Behind each hip pivot of a wearable machine sits a small angle sensor, exposed to knocks from door frames and walls. Design its guard.

1. The sensor is 24 mm in diameter and stands 7 mm high, screw heads included, centred on the pivot's axis.
2. It sits on the flat rear face of a beam whose end is rounded to 34 mm diameter about the same axis.
3. The beam has four M2.5 threads, 14.5 mm from the axis, at 90° to each other.
4. The sensor's 2 mm lead leaves rearward along the axis.
5. Nothing may press on the sensor.

It must come off with a hand tool. Ten a year, for dry use.

A round sensor on a round beam end calls for a turned cup. In 6061-T6 it is light and takes a knock that would crack a thin printed shell.

The outside is 34 mm, flush with the beam, so there is no ledge to catch on. The inside is 24.6 mm wide and 8 mm deep. That leaves 0.3 mm round the sensor and 1 mm above it. A 2 mm end wall makes the cap 10 mm high, with a 5 mm hole in the middle for the lead.

Four 2.9 mm holes run the full height beside the cavity, so each M2.5 screw clamps through solid metal and can't bend the end wall. The metal between hole and cavity is only 0.75 mm thick, and it takes its share of the clamping. A 4.5 mm screw head bears on 9.3 mm² round its hole, so a screw tightened to 1 kN presses with 108 MPa, well below the 275 MPa at which 6061-T6 yields. The outer edge is chamfered by 0.4 mm, and the cap is left bare.

The part in CadQuery (millimetres):

```python
"""Pivot cap."""

import cadquery as cq

LEAD = 0.4
BIG_FORK = 34
ENCODER_D = 24
CAP_H, CAP_SCREWS = 10, [(14.5, 0), (0, 14.5), (-14.5, 0), (0, -14.5)]
CLEAR = {2: 2.4, 2.5: 2.9, 3: 3.4, 4: 4.5, 5: 5.5, 6: 6.6}

cap = (
    cq.Workplane("XY")
    .circle(BIG_FORK / 2)
    .extrude(CAP_H)
    .faces(">Z")
    .edges()
    .chamfer(LEAD)
    .faces("<Z")
    .workplane()
    .hole(ENCODER_D + 0.6, CAP_H - 2)
    .faces(">Z")
    .workplane()
    .hole(5)
    .pushPoints(CAP_SCREWS)
    .hole(CLEAR[2.5])
)

result = cap
```
